Wanted: the inlet stretch of a bellows tube that drives one finger of a therapy glove. The tube runs on beyond it in one piece, repeating the same folds, so the profile chosen here serves the whole tube.

Datum: x = 0 at the face of the inlet nipple's flange, on the tube's axis.

- The nipple's spigot, 11.1 mm across, reaches to x = 4 mm from a 0.3 mm fillet at the flange, and is heat-sealed in. It is HDPE.
- Two rings bored 11.8 mm hold the tube: one from x = 0 to 4.5, which flares from x = 3.1 on to 13.4 mm at its face, the next from 17.5 to 25.5. This stretch ends at x = 21.5.
- A flat strip lies 11.5 mm below the axis. The axes of neighbouring tubes are just over 20 mm apart at the nearest.
- Push at 0.8 bar: at least 13 N. Peak 1.0 bar, vacuum 0.4 bar.
- Further along, a section bends 48 degrees about a line 12.5 mm below the axis, for 100,000 strokes.
- 100,000 a year.

A bend of 48 degrees lengthens a section by 0.84 rad x 12.5 = 10.5 mm, most of the 13 mm between the rings. Only folds can give that. The tube is blow-moulded in a polyolefin elastomer of the LDPE family, 55 MPa, which seals to the HDPE spigot and is softer than plain LDPE.

There are four folds at 3.5 mm pitch, 20 mm over the crests and 12 at the roots. The crests clear the strip by 1.5 mm. The mean thrust area is 186 mm², so 0.8 bar pushes with 15 N.

The necks keep the root diameter, 0.2 mm over the rings' bore, so they sit without play, and the folds bear on the rings' faces. The mouth is 11 mm inside, a light stretch over the spigot.

The wall is 0.5 mm at the roots and 0.3 at the crests, where blowing thins it. Crests and roots are rounded to 0.7 and 0.5 mm. Folds this deep are hard to blow evenly, so the first tubes must be cut and measured, and their life tested.

The model, in FreeCAD:

```python
"""Bellows root.

x = 0 lies midway along the first four folds, 11 mm beyond the face of the nipple's flange, and x runs toward the tube's tip.
The collars are the rings that hold the tube.
"""

import math
import FreeCAD as App
import Part
from FreeCAD import Vector

FOLDS, FOLD_PITCH = 4, 3.5
CREST_D, ROOT_D, CREST_R, ROOT_R = 20, 12, 0.7, 0.5  # the tube keeps the diameter of its roots through the collars
ROOT_WALL, CREST_WALL = 0.5, 0.3  # the wall thins as it is blown out into a fold; held straight, a section is stable to 1.2 bar and squirms at 1.4
SECTION_L = FOLDS * FOLD_PITCH
COLLAR_L = 8
NECK_L = COLLAR_L - 2 * ROOT_R  # the folds on both sides bear on a collar's faces
PITCH = SECTION_L + NECK_L
RING_L = 4.5
RING_END = RING_L - COLLAR_L / 2
SPIGOT_R = 0.3

mouth = SPIGOT_R - RING_END - PITCH / 2
end = PITCH / 2  # midway along the next neck


def bellows_line(thick, thin):
    """The line of the folds and the necks beside them, so far inside the skin at its roots and at its crests."""
    root_r, crest_r = ROOT_R + thick, CREST_R - thin
    run, rise = (CREST_D - ROOT_D) / 2 - CREST_R - ROOT_R, FOLD_PITCH / 2
    flank = math.sqrt(run ** 2 + rise ** 2 - (root_r + crest_r) ** 2)
    slope = math.atan2(run, rise) + math.atan2(root_r + crest_r, flank)
    neck = ROOT_D / 2 - thick

    def root(x, angle):
        return Vector(x + root_r * math.sin(angle), ROOT_D / 2 + ROOT_R - root_r * math.cos(angle), 0)

    def crest(x, angle):
        return Vector(x + crest_r * math.sin(angle), CREST_D / 2 - CREST_R + crest_r * math.cos(angle), 0)

    first, last = -SECTION_L / 2, SECTION_L / 2
    edges = [Part.LineSegment(Vector(mouth, neck, 0), root(first, 0)).toShape()]
    for k in range(FOLDS):
        x = first + k * FOLD_PITCH
        top, after = x + rise, x + FOLD_PITCH
        # neighbouring folds share one root arc
        start = 0 if k == 0 else -slope
        edges += [
            Part.Arc(root(x, start), root(x, (start + slope) / 2), root(x, slope)).toShape(),
            Part.LineSegment(root(x, slope), crest(top, -slope)).toShape(),
            Part.Arc(crest(top, -slope), crest(top, 0), crest(top, slope)).toShape(),
            Part.LineSegment(crest(top, slope), root(after, -slope)).toShape(),
        ]
    edges += [
        Part.Arc(root(last, -slope), root(last, -slope / 2), root(last, 0)).toShape(),
        Part.LineSegment(root(last, 0), Vector(end, neck, 0)).toShape(),
    ]
    return edges


outside = bellows_line(0, 0)
inside = bellows_line(ROOT_WALL, CREST_WALL)
outer_r, inner_r = ROOT_D / 2, ROOT_D / 2 - ROOT_WALL
end_line = Part.LineSegment(Vector(end, outer_r, 0), Vector(end, inner_r, 0)).toShape()
mouth_line = Part.LineSegment(Vector(mouth, inner_r, 0), Vector(mouth, outer_r, 0)).toShape()

profile = Part.Face(Part.Wire(outside + [end_line] + inside[::-1] + [mouth_line]))
result = profile.revolve(Vector(0, 0, 0), Vector(1, 0, 0), 360)
Part.show(result)
```
